A sensor mast stands on a small welded cage, and this part is the cage's bottom member on one side, lying lengthways on the vehicle's deck. Measured from the front face of the front leg, two legs of 20 mm square tube rise from it, centred at 10 and 128 mm, and two cross plates 28 mm wide and 6 mm thick butt against its inner side, centred at 40 and 146 mm, and carry the cage's screws. A 200 N push at the mast's top pulls or presses on each side with about 750 N; the cage stands in the rain, and 80 are needed a year.

The legs are 20 mm square tube, so the same section underneath gives flush faces and easy welds. I saw it from S235 tube with a 1.5 mm wall. Bare S235 rusts in the rain, so the cage is painted after welding. It needs no holes, because the screws are in the cross plates.

At 160 mm long, it starts flush with the front leg and ends flush with the rear cross plate. Both legs and both plates then have full-width seats, and nothing sticks out to catch a cable.

The bending is small because each plate sits close to a leg. A push from the front or rear pulls one leg of each side and presses the other, so I don't share the load between them: 750 N over 30 mm gives 22.5 Nm. The tube's section modulus, with its rounded corners, is 607 mm³, so the stress is about 37 MPa, and S235 yields at 235. Both ends are cut square, which suits ordinary push-in plugs. The wall is chosen for welding more than for strength.

The part in build123d (millimetres):

```python
"""Cage skid."""

import math
from build123d import *

SKIN = 1.5
SHEET = 2
GAUGE = 3
SLAB = 8
THICK = 10
DECK_Z1 = 433
WASHER_T = 2
RAIL = 30
BAR_Z = DECK_Z1 + WASHER_T
TRAY_Z = BAR_Z + SLAB + THICK + RAIL + SKIN + GAUGE
PAN_Z = TRAY_Z - GAUGE
BACKING_Z = 597
TUBE, TUBE_WALL, TUBE_R = 20, 1.5, 2
CAGE_X0, CAGE_X1, CAGE_Y, CAGE_Z1, SKID_L = -435, -317, 112, 572, 160
SILL_X0 = -468
SILL_X1 = -315
MAST_Z0 = CAGE_Z1 + TUBE
UPRIGHT_X, UPRIGHT_Y, SHOULDER, HEAD_Z = -450, 58, 16, 974
BRACE_Y, BRACE_X, KNEE_X, KNEE_Z = 35, -335, -530, 922
BRACE_LEAN = math.degrees(math.atan2(BRACE_X - KNEE_X, KNEE_Z - MAST_Z0))


def square_tube(length, start=0, end=0, size=TUBE):
    """A tube along x with its ends mitred about z."""
    with BuildPart() as tube:
        with BuildSketch(Plane.YZ.offset(-size)):
            RectangleRounded(size, size, TUBE_R)
            RectangleRounded(size - 2 * TUBE_WALL, size - 2 * TUBE_WALL, TUBE_R - TUBE_WALL, mode=Mode.SUBTRACT)
        extrude(amount=length + 2 * size)
        for x, mitre, keep in ((0, start, Keep.TOP), (length, end, Keep.BOTTOM)):
            split(bisect_by=Plane((x, 0, 0), z_dir=(1, -math.tan(math.radians(mitre)), 0)), keep=keep)
    return tube.part


PAN_UNDER = PAN_Z - SKIN
LEG_L = CAGE_Z1 - TUBE / 2 - DECK_Z1 - TUBE
CROSS_L = 2 * CAGE_Y - TUBE
UPRIGHT_L = HEAD_Z - SHOULDER - MAST_Z0
SHOULDER_L = SHOULDER * math.sqrt(2)
YOKE_L = 2 * (UPRIGHT_Y - SHOULDER)
BRACE_L = math.hypot(BRACE_X - KNEE_X, KNEE_Z - MAST_Z0)
TUBES = {  # length, and the mitres at both ends
    "cage_skid": (SKID_L, 0, 0), "cage_leg": (LEG_L, 0, -45), "cage_rail": (CAGE_X1 - CAGE_X0, 45, -45), "cross_tube": (CROSS_L, 0, 0),
    "mast_sill": (SILL_X1 - SILL_X0, 0, 0), "upright": (UPRIGHT_L, 0, -22.5), "shoulder": (SHOULDER_L, 22.5, -22.5), "yoke": (YOKE_L, 22.5, -22.5),
    "brace": (BRACE_L, -BRACE_LEAN, -BRACE_LEAN / 2), "neck": (HEAD_Z - KNEE_Z, BRACE_LEAN / 2, -45), "head_rail": (UPRIGHT_X - TUBE / 2 - KNEE_X, 45, 0),
    "knee_tube": (2 * BRACE_Y - TUBE, 0, 0), "headboard_post": (BACKING_Z - 2 * SHEET - PAN_UNDER, 0, 0)}

result = square_tube(*TUBES['cage_skid'])
```
